A robot's position sensors live on a backup cell when the power is off. The cell sits in a connector box and must come out through a hatch in the roof without a search inside. This part closes the hatch and carries the cell.

Measured from the hatch's centre:
- Hatch 60 × 110 mm in a level sheet roof.
- Four M6 nuts under the roof at (±39, ±66).
- Foam gasket, held at 1.6 mm by washers at the screws.
- Cell holder, 31 × 62 mm and 23 mm high, on two M3 standoffs at (0, ±16). The standoffs have 4.2 mm shanks and are pressed in from above, flush with the top.
- Cell 52 g; the arm is fixed to the floor here.
- IP54, so nothing may leak past the fixings.
- 500 a year.

Hanging the cell under the closure means that four screws bring both out together. The 31 × 62 mm holder passes the 60 × 110 mm hatch with 14.5 mm to spare on each long side.

The plate measures 100 × 154 mm. It covers the hatch by 20 and 22 mm, enough for the gasket and for 11 mm of metal outside each screw's centre. The holes for the M6 screws are 7 mm.

Two 4.2 mm holes take the standoffs. These are pressed in and fill their holes; thread lock on their screws closes the bores. They need solid sheet around them, and the 3.04 mm of DC01 gives it; it also keeps the plate flat against the foam. Outline and holes are laser-cut in one pass, with 6 mm corners, and the plate is powder-coated.

The part in FreeCAD (millimetres):

```python
"""Box lid, as it lies on the robot: z is up, and the hatch's centre is at (-393, 150, 255), on the roof's top."""

import FreeCAD as App
import Part
from FreeCAD import Vector


def fourfold(u, v):
    return [(u, v), (-u, v), (-u, -v), (u, -v)]


WASHER = {6: (6.4, 12, 1.6), 8: (8.4, 16, 1.6), 16: (17, 30, 3), 20: (21, 37, 3)}  # ISO 7089
SHEET = 3.04
FOAM_GAP = WASHER[6][2]
BOX_TOP = 255
LID_AT = Vector(-393, 150, BOX_TOP)
LID_SCREWS = [LID_AT + Vector(x, y, 0) for x, y in fourfold(39, 66)]
CELL_HOLES = [LID_AT + Vector(0, y, 0) for y in (16, -16)]


def make_box_lid():
    lid = Part.makeBox(100, 154, SHEET, LID_AT + Vector(-50, -77, FOAM_GAP))
    corners = [e for e in lid.Edges if abs(e.BoundBox.ZLength - SHEET) < 0.01]
    lid = lid.makeFillet(6, corners)
    drills = [Part.makeCylinder(d / 2, SHEET + 2, mouth + Vector(0, 0, FOAM_GAP - 1))
              for mouths, d in ((LID_SCREWS, 7), (CELL_HOLES, 4.2)) for mouth in mouths]
    return lid.cut(drills)


result = make_box_lid()
Part.show(result)
```
